Children push rivets through the side wall of a toy's battery block. Behind that wall lie a circuit board, leads and cell terminals, which nothing from outside may touch. x runs from the block's middle, y from its front, z from its underside, in mm.

- Supporting ribs end at x 21.8; leads reach x 21.
- The side wall's inner face is at x 25.8. Rivets on a 12 grid from (y, z) 6, 6 reach in to x 23.9.
- Opening: y 7.5 to 82.1, z 1.9 to 28.5.
- A shaft boss of 7.6 stands at (18, 18). Posts of 4.5 stand at (16, 4.4), with a rib 2.5 wide to the floor, and at (66, 26.4), with a rib 3.1 wide to the roof.
- An M2.5 nut, 5 across flats, lies at x 8.8, y 25.4, z 8 to 10, in a slot open toward this piece. It must stay there when its screw is out.
- No screws of its own; 20,000 a year.

Only 2.1 mm lies between the ribs and the rivet tips. A plate 1.6 mm thick fits, and leaves 0.5 mm to the tips. It is injection moulded in ABS, which also insulates.

With no screws allowed, the side wall has to hold it. Four pegs, 2.6 mm wide and 2.4 mm long, fill the space to that wall. They stand midway between rivet places, where no barb reaches them.

A finger 4.8 mm wide and 1.8 mm high runs 10 mm into the nut's slot and stops 0.1 mm from the nut's corner, so the nut can't slide out. Its end is chamfered to find the slot. The outline follows the opening closely, with about 0.1 mm of room. A round hole passes the shaft boss, and two notches open to the edge pass the posts with their ribs.

The part in FreeCAD (millimetres):

```python
"""Board cover. Shuts terminals, leads and board off from the rivet holes (sockets) in the side wall (cheek). That wall holds it by its pegs, and its finger keeps the nut of the cell door's screw in place."""

import math
import FreeCAD as App
import Part
from FreeCAD import Vector

PITCH = 12
THICK = 6  # one layer
PLAY = 0.2  # between neighbours
CBORE_DEEP = 2
ROUND = 0.4  # outside edges
DRAFT = 0.6
BEARING_BOSS = 7.6
BLOCK_X = 2.5 * PITCH - PLAY
BLOCK_H = 3 * PITCH
BLOCK_L = 7 * PITCH
SOCKET_WALL = THICK - CBORE_DEEP
WALL, GAP, LINER = 2.2, 2.1, 1.7  # plain walls; room for barbs and the inner wall behind the sockets
WEB_RIGHT = -2.7
ROOM_Y, ROOM_Z = (SOCKET_WALL + GAP + LINER, BLOCK_L - WALL), (WALL, BLOCK_H - SOCKET_WALL - GAP - LINER)
CRANK_Y, CRANK_Z = 1.5 * PITCH, 1.5 * PITCH
BOSS = 5
CHEEK_SCREWS, CHEEK_RIBS = [(16, 4.4), (66, 26.4)], (3, 3.6)
SHIELD = 1.6
SHIELD_PEG = 2.6
TRAY_WIDE = 23
TRAY_LONG = 50.6
TRAY_WALL = 1.5
PORCH_LONG = 8.6
NUT_AF = 5
NUT_HIGH = 2
NUT_Z = 8
SLOPE = math.tan(math.radians(DRAFT))
CHEEK_IN = BLOCK_X - SOCKET_WALL
TRAY_X, TRAY_Y = WEB_RIGHT + TRAY_WIDE / 2, (ROOM_Y[1] - TRAY_LONG, ROOM_Y[1])
TRAY_SIDE = WEB_RIGHT + TRAY_WIDE + TRAY_WALL
NUT_CORNER = NUT_AF / math.sqrt(3) + 0.1
PORCH_Y = (TRAY_Y[0] - TRAY_WALL - PORCH_LONG, TRAY_Y[0] - TRAY_WALL)
DOOR_SCREW_Y = sum(PORCH_Y) / 2

ALONG_X = Vector(1, 0, 0)


def between(x, ys, zs, grow=0.0):
    """A rectangle across the block at x, between two pairs of coordinates."""
    y0, y1 = ys[0] - grow, ys[1] + grow
    z0, z1 = zs[0] - grow, zs[1] + grow
    return Part.makePolygon([Vector(x, y0, z0), Vector(x, y1, z0), Vector(x, y1, z1), Vector(x, y0, z1), Vector(x, y0, z0)])


def wall(ys, zs, root, tip):
    """A rib or block along x that has its sizes at the root."""
    return Part.makeLoft([between(root, ys, zs), between(tip, ys, zs, -abs(tip - root) * SLOPE)], True, True)


def post(at, diameter, root, tip):
    """A round boss along x that has its diameter at the root."""
    high = tip - root
    return Part.makeCone(diameter / 2, diameter / 2 - high * SLOPE, high, Vector(root, *at), ALONG_X)


def about(middle, size):
    return middle - size / 2, middle + size / 2


outline = between(TRAY_SIDE, ROOM_Y, ROOM_Z, (TRAY_SIDE - WEB_RIGHT) * SLOPE - 0.1)
cover = Part.Face(outline).extrude(ALONG_X * SHIELD)
corners = [e for e in cover.Edges if e.BoundBox.XLength > SHIELD / 2]
cover = cover.makeFillet(ROUND, corners)
cover = cover.cut(Part.makeCylinder(BEARING_BOSS / 2 + 0.05, SHIELD, Vector(TRAY_SIDE, CRANK_Y, CRANK_Z), ALONG_X))
for (y, z), wide, way in zip(CHEEK_SCREWS, CHEEK_RIBS, (-1, 1)):
    cover = cover.cut(Part.makeCylinder(BOSS / 2 - 0.1, SHIELD, Vector(TRAY_SIDE, y, z), ALONG_X))
    slot = between(TRAY_SIDE, about(y, wide), about(z + way * BOSS / 2, BOSS))
    cover = cover.cut(Part.Face(slot).extrude(ALONG_X * SHIELD))

parts = []
for at in [(y * PITCH, z * PITCH) for y, z in ((1, 2), (2, 1), (3, 2), (6, 1))]:
    parts.append(post(at, SHIELD_PEG, TRAY_SIDE + SHIELD, CHEEK_IN))
finger_tip = TRAY_X + NUT_CORNER
parts.append(wall(about(DOOR_SCREW_Y, NUT_AF - PLAY), (NUT_Z + PLAY, NUT_Z + NUT_HIGH), TRAY_SIDE, finger_tip))
cover = cover.multiFuse(parts).removeSplitter()
cover = cover.makeChamfer(0.3, [e for e in cover.Edges if e.CenterOfMass.x < finger_tip + 0.01])

result = cover
Part.show(result)
```
